- Carries the lampholder of an adjustable lamp and turns against a fixed half; friction keeps the angle.
- Datum: pivot centre and joint plane; the neck points to the bulb.
- Fixed half: flat ring, radius 16.5 to 21.5 mm, pressed with 380 N. Its neck collar, 27 mm across, lies 21.5 to 25.5 mm from the pivot; the necks must stop each other near 120° each way.
- Pivot bolt: 5.42 mm square, 9 to 17.5 mm from the joint plane. It must turn with this part.
- Wing nut M5: hub 8.5 mm across, bears 20.5 mm from the joint plane.
- Lampholder: female thread 1/2 inch × 26, 8 mm deep, must tighten against a shoulder 40 to 50 mm from the pivot.
- Wiring: a 5.3 mm sleeve from the joint's hollow to the holder; no sharp edges.
- Load: 50 N, 103 mm from the pivot.
- Polished brass look; 1,000 a year.

The head hangs on this neck, and the mains cores run inside it. Sand-cast brass CC754S gives the hemisphere and neck in one piece. It is turned, drilled in a jig and milled on the ring face, and the square hole is broached.

The hole is 5.5 mm square, 0.08 mm over the bolt, so bolt and nut follow the head and tilting cannot slacken them. A spot face, 9.5 mm across, gives the nut a flat seat on the ball.

The neck has two beads; the one nearer the ball, 24.4 mm across, is the stop. The holder's shoulder is 46 mm out, followed by 8 mm of male thread. The wireway is 6.2 mm, slants 9.5° into the hollow under the ring face, and has a 10 mm countersunk mouth. In the cove between the beads it leaves a wall of 1.1 mm, and under the outer edge of the ring face only 0.8 mm. A drill that wanders that far breaks out onto the rubbing face, beside the mains cores; such a part is scrap. Bending is worst at the thread's 11.2 mm root: 50 N × 57 mm over 125 mm³, some 23 MPa.

The brief allows no sharp edges, and drilling and milling leave the wireway's inner mouth and the hollow's rim square, where the sleeve can rub on both as the head tilts. Both are therefore rounded to 0.5 mm, with a burr from the hollow's open side, before any wire goes in. This takes 0.5 mm off the ring face's 5 mm width; the 380 N, and with it the friction, stay. The sleeve crosses the fixed half's rim too, so that piece's designer is asked to round it to the same 0.5 mm.

The model, in FreeCAD:

```python
"""Moving half."""

import math

import FreeCAD as App
import Part
from FreeCAD import Vector

BALL_R = 21.5
NECK_GAP = 0.3
SHOULDER = 46
ENTRY_D = 12.7
ENTRY_ROOT_D = 11.2
ENTRY_L = 8
MOVING_L = SHOULDER + ENTRY_L
MOVING_NECK = [(0, 18), (10.2, 18), (10.2, 20.5), (12.2, 20.5, 1.9), (12.2, 24.5, 1.9), (10, 24.5), (10, 25.5, 0.5), (6.8, 29, 4), (6.8, 32.7, 4), (9.3, 35.2),
               (9.3, 36), (12.2, 38.5, 2.4), (12.2, 41.8, 2), (9, 41.8), (9, SHOULDER), (ENTRY_ROOT_D / 2, SHOULDER), (ENTRY_ROOT_D / 2, SHOULDER + 1.6),
               (ENTRY_D / 2, SHOULDER + 2.4), (ENTRY_D / 2, MOVING_L - 0.8), (ENTRY_ROOT_D / 2, MOVING_L), (0, MOVING_L)]
ROOM_R, ROOM_DEPTH, ROOM_CORNER, BAY_R, BAY_AT = 16.5, 10, 4, 6.5, 11.5
WIREWAY = 6.2
WIREWAY_SINK = 10
WIRE_EDGE = 0.5
MOVING_WAY = App.Placement(Vector(1.4, 0, MOVING_L), App.Rotation(Vector(0, 1, 0), 9.5))
MOVING_WAY_L = MOVING_L - BAY_AT
NUT_FACE = 20.5
NUT_FACE_D = 9.5
SQUARE_HOLE = 5.5

X = Vector(1, 0, 0)
Z = Vector(0, 0, 1)


def profile(corners):
    """A line through the corners, rounded where they give a radius."""
    points = [Vector(c[0], 0, c[1]) for c in corners]
    edges = []
    last = points[0]
    for i in range(1, len(corners)):
        at = points[i]
        if len(corners[i]) == 2:
            edges.append(Part.LineSegment(last, at).toShape())
            last = at
            continue
        radius = corners[i][2]
        back = (points[i - 1] - at).normalize()
        ahead = (points[(i + 1) % len(points)] - at).normalize()
        angle = back.getAngle(ahead) / 2
        start = at + back * (radius / math.tan(angle))
        end = at + ahead * (radius / math.tan(angle))
        middle = at + (back + ahead).normalize() * (radius / math.sin(angle) - radius)
        edges.append(Part.LineSegment(last, start).toShape())
        edges.append(Part.Arc(start, middle, end).toShape())
        last = end
    edges.append(Part.LineSegment(last, points[0]).toShape())
    return Part.Wire(edges)


def turned(corners):
    return Part.Face(profile(corners)).revolve(Vector(0, 0, 0), Z, 360)


def knuckle_half(neck, seat, seat_d):
    """A ball with its neck along Z, less the side toward +X, where the other half turns."""
    half = Part.makeSphere(BALL_R).fuse(turned(neck))
    half = half.cut(Part.makeCylinder(BALL_R + NECK_GAP, BALL_R, Vector(BALL_R, 0, 0), -X))  # the seam between the halves
    # room for the wires, and a bay that flares the wireway's mouth, each turned to keep its seam line inside the other
    for radius, at, turn in ((ROOM_R, 0, 180), (BAY_R, BAY_AT, 0)):
        room = Part.makeCylinder(radius, ROOM_DEPTH, Vector(0, 0, at), -X)
        floor_edges = [e for e in room.Edges if e.BoundBox.XMax < -ROOM_DEPTH / 2]
        room = room.makeFillet(ROOM_CORNER, floor_edges)
        room.rotate(Vector(0, 0, at), X, turn)
        half = half.cut(room)
    # spot face for the nut
    return half.cut(Part.makeCylinder(seat_d / 2, BALL_R, Vector(-seat, 0, 0), -X))


def fillet_inside(shape, box, radius):
    """Round the edges that lie wholly in the box."""
    return shape.makeFillet(radius, [e for e in shape.Edges if box.isInside(e.BoundBox)])


half = knuckle_half(MOVING_NECK, NUT_FACE, NUT_FACE_D)
wireway = Part.makeCylinder(WIREWAY / 2, MOVING_WAY_L, Vector(0, 0, -MOVING_WAY_L))
wireway.Placement = MOVING_WAY
half = half.cut(wireway)
# the wireway's mouth is countersunk
sink = Part.makeCone(WIREWAY_SINK / 2, 0, WIREWAY_SINK / 2, Vector(0, 0, MOVING_L), -Z)
half = half.cut(sink)
half = half.cut(Part.makeBox(BALL_R, SQUARE_HOLE, SQUARE_HOLE, Vector(-BALL_R, -SQUARE_HOLE / 2, -SQUARE_HOLE / 2)))
half = half.removeSplitter()
# the wireway's inner mouth and the hollow's rim are rounded, where the sleeve rubs
bay_top = BAY_AT + BAY_R
mouth = App.BoundBox(-ROOM_DEPTH, -WIREWAY / 2 - 1, ROOM_R, -1, WIREWAY / 2 + 1, bay_top + 1)
rim = App.BoundBox(-0.1, -ROOM_R - 1, -ROOM_R - 1, 0.1, ROOM_R + 1, bay_top + 1)
half = fillet_inside(half, mouth, WIRE_EDGE)
half = fillet_inside(half, rim, WIRE_EDGE)

result = half
Part.show(result)
```
